Two cranks, one on each end of a 3 mm hexagon shaft, move the legs of a toy dog. Count outward from the gearbox plate's outer face. The crank turns in that ABS plate's 6.5 mm bore, which reaches from -4.0 to 0, and the shaft ends at 1.1 mm. Inside the gearbox, the next piece on the shaft begins at -4.3 mm. A link runs on the crank's pin from 2.4 to 4.8 mm and a leg lever from 5.0 to 9.3 mm; both will be bored to suit the pin.

The lever is guided by a rod 12 mm above the shaft and should swing 12° each way. When a child shoves the paw, the lever loads the pin crosswise with 108 N. The crank turns at about 70 rpm in grease. At two per toy, that is 200,000 a year.

The swing sets the throw: 12 × sin 12° = 2.5 mm. Acetal runs well in the ABS plate, and hub, disc and pin are one moulding.

The lever's 108 N acts about 5 mm out from the disc. On a 6 mm pin that is 108 × 4.95 / 21.2 mm³ = 25 MPa. A 5 mm pin would see 44 MPa, too near the yield of acetal for a load that comes back every day. The pin's outer part has a 3 mm core hole against sinking; it stops 2.6 mm short of the disc, where the pin bends most. The hub beside the disc sees 108 × 7 / 23.4 mm³ = 32 MPa, not counting the steel inside it.

The disc is 12 mm across, which just takes in the pin at its throw, and 2 mm thick. The hexagonal hole is 0.08 mm under size and ends inside the disc. Pressing in the shaft widens the hub, so the hub is moulded at 6.32 mm to keep about 0.1 mm of play in its bore.

The part in CadQuery (millimetres):

```python
"""Crank. Its hub is moulded undersize: the pressed-in shaft widens it.

Z runs outward from the middle of the shaft; the gearbox plate's outer face is at z = 17.9."""

import math
import cadquery as cq

DRAFT = 0.7
TIGHT = 0.08
THROW = 2.5
SHAFT_AF, SHAFT_LENGTH = 3, 38
HUB_D, HUB_X, CRANK_D, CRANK_X, CRANK_PIN_D, CRANK_PIN_END = 6.4, 13.6, 12, (18.1, 20.1), 6, 27.2
LINK_X = (20.3, 22.7)
CORE_D = 3


def cosd(angle):
    return math.cos(math.radians(angle))


def lead_in(at, d, mouth, inward):
    """A chamfer of 0.3 at the mouth of a bore."""
    return cq.Solid.makeCone(d / 2 + 0.3, d / 2 - 0.1, 0.4, cq.Vector(*at, mouth), cq.Vector(0, 0, inward))


def hexagon(z0, z1, af=SHAFT_AF - TIGHT):
    """A seat for the hexagon crankshaft, with a corner toward x."""
    return cq.Workplane("XY", origin=(0, 0, z0)).polygon(6, af / cosd(30)).extrude(z1 - z0)


crank = (
    cq.Workplane("XY", origin=(0, 0, HUB_X))
    .circle((HUB_D - TIGHT) / 2)
    .extrude(CRANK_X[0] - HUB_X)
    .faces(">Z")
    .workplane(origin=(0, 0, 0))
    .circle(CRANK_D / 2)
    .extrude(CRANK_X[1] - CRANK_X[0])
    .faces(">Z")
    .workplane(origin=(THROW, 0, 0))
    .circle(CRANK_PIN_D / 2)
    .extrude(CRANK_PIN_END - CRANK_X[1])
    .faces("<Z or >Z")
    .edges()
    .chamfer(0.3)
    .faces(">Z")
    .workplane(origin=(THROW, 0, 0))
    .circle(CORE_D / 2)
    .cutBlind(LINK_X[1] - CRANK_PIN_END, taper=DRAFT)
    .cut(hexagon(0, SHAFT_LENGTH / 2))
    .cut(cq.Workplane(obj=lead_in((0, 0), SHAFT_AF, HUB_X, 1)))
)

result = crank
```
